A fixed axle for the idle roller of a short conveyor belt. Datum: the roller's middle.
- Two 6201 C3 ball bearings, bore 12 mm, sit between 207 and 217 mm out, one on each side. The axle slides into them by hand.
- Outside the side plates, tension blocks with 12.3 mm slots guide it from 223 to 238 out.
- An M5 screw in each block, square to the axle and 230.5 out, must pull it outward to tension the belt.
- The pull is about 300 N at each end. A parcel leaving the belt adds up to 100 N downward per end.
- The head's covers begin 250 out.
- The axle does not turn; the roller runs at up to 380 rpm. Dry indoor air.
- 800 a year.

The bearings fix the diameter, so I start from bar: C45, sawn to 490 mm, ground to 11.97 and blackened. At 0.03 under the bore it pushes through both bearings by hand. It ends 7 mm outside each block and 5 mm short of the covers.

The tension screws thread straight into the axle, through M5 cross holes at 230.5 mm. This needs no yoke or nut, and the screws also keep the axle from turning or wandering sideways.

The combined pull is 316 N, acting 18.5 mm outside the bearing's middle. That gives 5.8 N·m, or 34 MPa in a 12 mm bar, which is light for C45. Stiffness is the weak side: between the bearings the bending is constant, and 300 N tilts the axle there by about 0.3°. That is a lot for a deep-groove bearing. The C3 clearance and the low speed help, but bearing life has to be tested.

The model, in build123d:

```python
"""Idler axle."""

import math
from build123d import *

SLIP = 0.03
RAIL_GAP = 440
SIDE_T = 3
END_Y = RAIL_GAP / 2 + SIDE_T
AXLE_D = 12
AXLE_OUT = 22
TENSIONER_T = 15
TENSION_Z = TENSIONER_T / 2
CUT = Mode.SUBTRACT


def disc(d, x=0, y=0):
    with BuildSketch() as s:
        with Locations((x, y)):
            Circle(d / 2)
    return s.sketch


def prism(sketch, start, end, lean=0, plane=Plane.XY):
    """The sketch, true to size at start and extruded to end; its sides lean in by so many degrees."""
    base = plane.offset(start)
    way = base.z_dir * math.copysign(1, end - start)
    with BuildPart() as p:
        extrude(base * sketch, amount=abs(end - start), dir=way)
        if lean:
            draft([f for f in p.faces() if abs(f.normal_at().dot(way)) < 0.5], Plane(base.origin, z_dir=way), lean)
    return p.part


def through(d, depth):
    return prism(disc(d), 0, -depth)


def cut_at(tool, places, plane=Plane.XY):
    """Takes the tool out of the piece being built, at each place on the plane."""
    add([plane.location * (p if isinstance(p, Location) else Pos(*p)) * tool for p in places], mode=CUT)


with BuildPart() as p:
    Cylinder((AXLE_D - SLIP) / 2, 2 * (END_Y + AXLE_OUT))
    cut_at(through(5, AXLE_D), [(0, s * (END_Y + TENSION_Z)) for s in (-1, 1)], Plane.YZ.offset(AXLE_D / 2))

result = p.part
```
